- Holder for a PCR cooling rack's loose cold block and loose cover. Datum: bench and rack centre.
- Block: foot 127.76 × 85.48 mm, 7.62 mm high, lower edge at 9.7 mm. Walls above it 120.6 × 78.6 mm, top at 32.7 mm. Gloved fingers must reach these walls.
- Cover: rim at 19.5 mm, 137.6 × 95.6 mm inside, 1.2 mm thick, narrowing 1° upward, stepping in 19 mm up. From 4.6 mm above the rim, the middle 47 mm of each long side bulges in 1.2 mm.
- Stacking: stands round another cover's crown, 136.9 × 94.9 mm and 4.3 mm high, on the shoulder outside it. Ribs on the crown reach 52 mm from centre lengthwise, 26 mm crosswise.
- Keep air round and under the block.
- Load 30 N down through the block; −20 to 25 °C; ethanol and bleach.
- Within 160 × 115 mm. No slides; 30,000 a year.

The block needs a seat, the cover a ledge, and both must lift straight out. One injection moulding in cold-tough white PP does this.

The seat is 128.56 × 86.28 mm, 0.4 mm of play a side. A funnel opens it to 132.6 mm at the ledge, so the block finds its place. The 1.2 mm floor sits 8.5 mm clear of the bench, with four ribs below. The block's foot stands beside the seat's wall, so the push on it hardly bends the floor.

Corner walls of 136.6 × 94.6 mm give the cover 0.5 mm a side. Their top 5 mm slope in by 0.8 mm to guide it. At mid-side they dip to the ledge for fingers.

Four corner feet, 1.8 mm thick, measure 137.4 × 95.4 mm inside, 0.25 mm a side round the crown below. Grip grooves 0.5 mm deep run out at the ledge, so the tool opens without slides.

The model, in build123d:

```python
"""Base. The footed holder: its ledge carries the lid and its floor the block."""

from math import radians, tan
from build123d import *

DRAFT, LEAST_DRAFT = 1, 0.5
LEAN = tan(radians(DRAFT))
LID_PLAY, SEAT_PLAY = 0.5, 0.4  # a side, inside the lid and round the block
BASE_L, BASE_W, BASE_H, BASE_R = 141, 99, 38, 1
BASE_WALL, LEDGE_Z = 1.8, 19.5
FOOT_H, FOOT_SOLE, FOOT_ROOT = 4.3, 15, 17.5
PAD_L = 18.5  # the grooved face at each corner
SETBACK, SETBACK_RUN = 1, 5  # the skirt between the pads
PANEL_L, PANEL_OUT, PANEL_RUN = 36, 3.5, 12  # the projection at the front
TAB_ROOT, TAB_TOP, TAB_H = 28, 20, 3.3
GRIP_Z, GRIP_DEPTH = 8.5, 0.5
GROOVES, GROOVE_FIRST, GROOVE_PITCH, GROOVE_R = 4, 4.3, 3.65, 0.8
DENT_X, DENT_L = 38.5, 18  # finger dents beside the panel
GUARD_WALL, TUB_R = 2, 2.5  # the corner walls above the ledge
LEAD_H, LEAD_IN = 5, 0.8  # their tops slope in, so that a tilted lid swings clear
LONG_DIP = [(61, BASE_H), (48, 29.9), (36, 27.5), (25.6, LEDGE_Z)]  # top, hollow, shoulder, foot
SHORT_DIP = [(39, BASE_H), (32.5, 30.5), (24, 27.5), (15.5, LEDGE_Z)]
FLOOR_Z, TUB_WALL, SEAT_R = 9.7, 1.2, 0.2  # the tub that seats the block
RIBS, RIB_PITCH, RIB_T, RIB_H = 4, 27, 0.9, 3.5  # under its floor
FLANGE_L, FLANGE_W, FLANGE_H = 127.76, 85.48, 7.62  # the block's foot, taken as a microplate's (ANSI/SLAS 1 and 3)
LID_L = 140
LID_W = 98
LID_WALL = 1.2


def trapezoid(foot, top, z0, z1):
    """Centred, foot wide at z0 and top wide at z1."""
    with BuildSketch() as sketch:
        Polygon((-foot / 2, z0), (foot / 2, z0), (top / 2, z1), (-top / 2, z1), align=None)
    return sketch.sketch


def edges_at(builder, z):
    """The level edges at height z."""
    return builder.edges().filter_by(Plane.XY).filter_by_position(Axis.Z, z - 0.01, z + 0.01)


def skirt_outline():
    """The base from above: four corner pads, set-back sides and the front panel."""
    x, y = BASE_L / 2, BASE_W / 2
    px, py = x - PAD_L, y - PAD_L
    with BuildSketch() as outline:
        with BuildLine():
            panel = Line((0, -y - PANEL_OUT), (PANEL_L / 2, -y - PANEL_OUT))
            front = Line((PANEL_L / 2 + PANEL_RUN, SETBACK - y), (px - SETBACK_RUN, SETBACK - y))
            side = Line((x - SETBACK, SETBACK_RUN - py), (x - SETBACK, py - SETBACK_RUN))
            back = Line((px - SETBACK_RUN, y - SETBACK), (0, y - SETBACK))
            FilletPolyline((px, -y), (x, -y), (x, -py), radius=BASE_R)
            FilletPolyline((x, py), (x, y), (px, y), radius=BASE_R)
            TangentArc(front @ 0, panel @ 1, tangent=(-1, 0))
            TangentArc(front @ 1, (px, -y), tangent=(1, 0))
            TangentArc(side @ 0, (x, -py), tangent=(0, -1))
            TangentArc(side @ 1, (x, py), tangent=(0, 1))
            TangentArc(back @ 0, (px, y), tangent=(1, 0))
            mirror(about=Plane.YZ)
        make_face()
    return outline.sketch


def arches(reach):
    """The openings between the feet, running out to reach on all four sides."""
    with BuildPart() as part:
        for plane, size in ((Plane.XZ, BASE_L), (Plane.YZ, BASE_W)):
            with BuildSketch(plane):
                add(trapezoid(size - 2 * FOOT_SOLE, size - 2 * FOOT_ROOT, 0, FOOT_H))
            extrude(amount=reach, both=True)
    return part.part


def dip(top, hollow, shoulder, foot):
    """The finger opening in one side of the wall above the ledge."""
    with BuildSketch() as sketch:
        with BuildLine():
            Line((0, top[1]), top)
            sweep_down = ThreePointArc(top, hollow, shoulder)
            TangentArc(shoulder, foot, tangent=sweep_down % 1)
            Line(foot, (0, foot[1]))
            mirror(about=Plane.YZ)
        make_face()
    return sketch.sketch


def tub(levels, grow):
    """A rounded box through levels of (z, length, width), larger by grow a side."""
    with BuildPart() as part:
        for z, length, width in levels:
            with BuildSketch(Plane.XY.offset(z)):
                RectangleRounded(length + 2 * grow, width + 2 * grow, TUB_R + grow)
        loft(ruled=True)
    return part.part


def groove():
    """A round-ended grip groove that rises from z = 0 to the ledge."""
    height = LEDGE_Z - GRIP_Z
    with BuildPart() as part:
        with BuildSketch(Plane.XZ):
            with BuildLine():
                side = Polyline((0, 0), (0, height), (GROOVE_R + LEAN * height, height), (GROOVE_R, GROOVE_R))
                TangentArc(side @ 1, (0, 0), tangent=side % 1)
            make_face()
        revolve()
    return part.part


guard_l, guard_w = (size - 2 * (LID_WALL + LID_PLAY) for size in (LID_L, LID_W))
seat_l, seat_w = FLANGE_L + 2 * SEAT_PLAY, FLANGE_W + 2 * SEAT_PLAY  # SBS nest
mouth_l, mouth_w = guard_l - 2 * GUARD_WALL, guard_w - 2 * GUARD_WALL
seat_flare, guard_flare = 2 * LEAN * FLANGE_H, 2 * tan(radians(LEAST_DRAFT)) * (BASE_H - LEDGE_Z)
room = [(FLOOR_Z, seat_l, seat_w), (FLOOR_Z + FLANGE_H, seat_l + seat_flare, seat_w + seat_flare),
        (LEDGE_Z, mouth_l, mouth_w), (BASE_H, mouth_l + guard_flare, mouth_w + guard_flare)]
with BuildPart() as base:
    # Skirt, cored from below, on four feet
    extrude(skirt_outline(), LEDGE_Z, taper=DRAFT)
    with BuildSketch():
        add(skirt_outline())
        offset(amount=-BASE_WALL, kind=Kind.INTERSECTION)
    extrude(amount=LEDGE_Z - BASE_WALL, taper=DRAFT, mode=Mode.SUBTRACT)
    add(arches(BASE_L), mode=Mode.SUBTRACT)

    # Corner walls with their lead-in, and the tub whose funnel leads the block to its seat
    for z, lead in ((LEDGE_Z, 0), (BASE_H - LEAD_H, 0), (BASE_H, LEAD_IN)):
        inset = LEAN * (z - LEDGE_Z) + lead
        with BuildSketch(Plane.XY.offset(z)):
            RectangleRounded(guard_l - 2 * inset, guard_w - 2 * inset, BASE_R)
    loft(ruled=True)
    add(tub([(FLOOR_Z - TUB_WALL, seat_l, seat_w), *room[1:3]], TUB_WALL))
    add(tub(room, 0), mode=Mode.SUBTRACT)
    fillet(edges_at(base, FLOOR_Z), SEAT_R)
    for plane, points in ((Plane.XZ, LONG_DIP), (Plane.YZ, SHORT_DIP)):
        with BuildSketch(plane):
            add(dip(*points))
        extrude(amount=BASE_L, both=True, mode=Mode.SUBTRACT)

    # Ribs under the floor
    with BuildSketch(Plane.XY.offset(FLOOR_Z - TUB_WALL)):
        with GridLocations(RIB_PITCH, 0, RIBS, 1):
            Rectangle(RIB_T, seat_w + TUB_WALL)
    extrude(amount=-RIB_H, taper=DRAFT)

    # Tab on the front panel
    tab_y = -BASE_W / 2 - PANEL_OUT + LEAN * LEDGE_Z + BASE_WALL / 2
    for rise, length in ((0, TAB_ROOT), (TAB_H, TAB_TOP)):
        with BuildSketch(Plane.XY.offset(LEDGE_Z + rise)):
            with Locations((0, tab_y)):
                Rectangle(length, BASE_WALL - 2 * LEAN * rise)
    loft()

    # Grip grooves and finger dents, open at the ledge
    out = GROOVE_R - GRIP_DEPTH - LEAN * GRIP_Z
    for i in range(GROOVES):
        inset = GROOVE_FIRST + i * GROOVE_PITCH
        for dx, dy in ((-inset, out), (out, -inset)):
            with Locations((0, 0, GRIP_Z)), GridLocations(BASE_L + 2 * dx, BASE_W + 2 * dy, 2, 2):
                add(groove(), mode=Mode.SUBTRACT)
    for x in (-DENT_X, DENT_X):
        for z in (GRIP_Z, LEDGE_Z):
            with BuildSketch(Plane.XY.offset(z)):
                with Locations((x, SETBACK - BASE_W / 2 - GRIP_DEPTH)):
                    Ellipse(DENT_L / 2 + LEAN * (z - GRIP_Z), 2 * GRIP_DEPTH + LEAN * z)
        loft(mode=Mode.SUBTRACT)

result = base.part
```
